In our moving dinosaur, two tension springs balance the weight of the head. They stand behind the hips and pull the rear of the body down. Your part is what they pull against.

It is fixed to the rear face of the pelvis, a steel box beam 150 mm high, and runs straight back on the centre plane. Datum is the middle of that face. The springs pull upward at 490 and 613 mm behind it, each with 3.2 to 5.9 kN as the body rocks, all day long. Their lugs share a saddle plate 210 mm long and 100 mm wide. Its middle lies 551.5 mm back and its underside 70 mm above the datum. It is welded down all round.

The space is dry but humid. We make 30 figures a year.

This is a cantilever under a load that never stops changing, so the weld at its root decides the size. The greatest moment there is 5.9 kN x (0.490 + 0.613) m = 6.5 kN m.

I take S355 tube, 100 mm wide, 140 mm high, with a 4 mm wall: 6.5 kN m / 74.8 cm³ = 87 MPa. As the body rocks the stress swings by about 40 MPa. A 100 x 100 x 4 tube would still be strong enough, but the swing would grow to 63 MPa, which is poor for a fillet weld with so many cycles.

The height brings the top to the saddle's underside, and the width puts a side wall under each long edge of the saddle. The tube is sawn square at both ends, 660 mm long, so it runs 3.5 mm past the saddle and leaves room for the end weld.

The part in build123d (millimetres):

```python
"""Rear outrigger."""

import math
from typing import NamedTuple
from build123d import *

HIP_Z = 3100
HIP_BEARING_H = 79.4  # shaft height
HIP_BEARING_E = 210  # bolt spacing
HIP_BEARING_G = 27  # foot thickness at the bolts
HIP_BEARING_BORE = 70  # shaft diameter
HIP_BEARING_SHORT = 30.2  # inner ring from the middle to its short end
PELVIS = (200, 150, 5)
OUTRIGGER, OUTRIGGER_ENDS = (100, 140, 4), (790, -760)
HIP_PAD = (280, 80, 25)


class Housed(NamedTuple):
    """What the frame needs to know of a housed bearing."""

    bore: float
    high: float
    bolts: float
    foot: float
    short: float  # the inner ring's short end, from its middle


UCP214 = Housed(HIP_BEARING_BORE, HIP_BEARING_H, HIP_BEARING_E, HIP_BEARING_G, HIP_BEARING_SHORT)
LEFT = (0, 1, 0)
PELVIS_TOP = HIP_Z - UCP214.high - HIP_PAD[2]
PELVIS_Z = PELVIS_TOP - PELVIS[1] / 2


class Member(NamedTuple):
    """A length of tube along x, the mitre and bevel at each end, and where it lies."""

    section: tuple
    length: float
    start: tuple
    end: tuple
    at: Location


def member(section, a, b, across=LEFT, cut_a=None, cut_b=None):
    """The tube from a to b, with its width across; an end is square, or cut to the plane with the given normal."""
    x = (Vector(b) - Vector(a)).normalized()
    plane = Plane(a, x_dir=x, z_dir=x.cross(Vector(across)))
    ends = [tuple(round(math.degrees(math.atan(-Vector(n).dot(side) / Vector(n).dot(x))), 2) + 0 for side in (plane.y_dir, plane.z_dir)) if n is not None else (0, 0) for n in (cut_a, cut_b)]
    return Member(section, (Vector(b) - Vector(a)).length, *ends, Location(plane))


FRONT_OUTRIGGER, REAR_OUTRIGGER = (member(OUTRIGGER, (math.copysign(PELVIS[0] / 2, x), 0, PELVIS_Z), (x, 0, PELVIS_Z)) for x in OUTRIGGER_ENDS)
tube = REAR_OUTRIGGER

wide, high, wall = tube.section
with BuildPart() as part:
    with BuildSketch(Plane.YZ.offset(-wide - high)):
        RectangleRounded(wide, high, 1.5 * wall)
        RectangleRounded(wide - 2 * wall, high - 2 * wall, 0.5 * wall, mode=Mode.SUBTRACT)
    extrude(amount=tube.length + 2 * (wide + high))
    for x, angles, keep in ((0, tube.start, Keep.TOP), (tube.length, tube.end, Keep.BOTTOM)):
        split(bisect_by=Plane((x, 0, 0), z_dir=(1, *(-math.tan(math.radians(a)) for a in angles))), keep=keep)

result = part.part
```
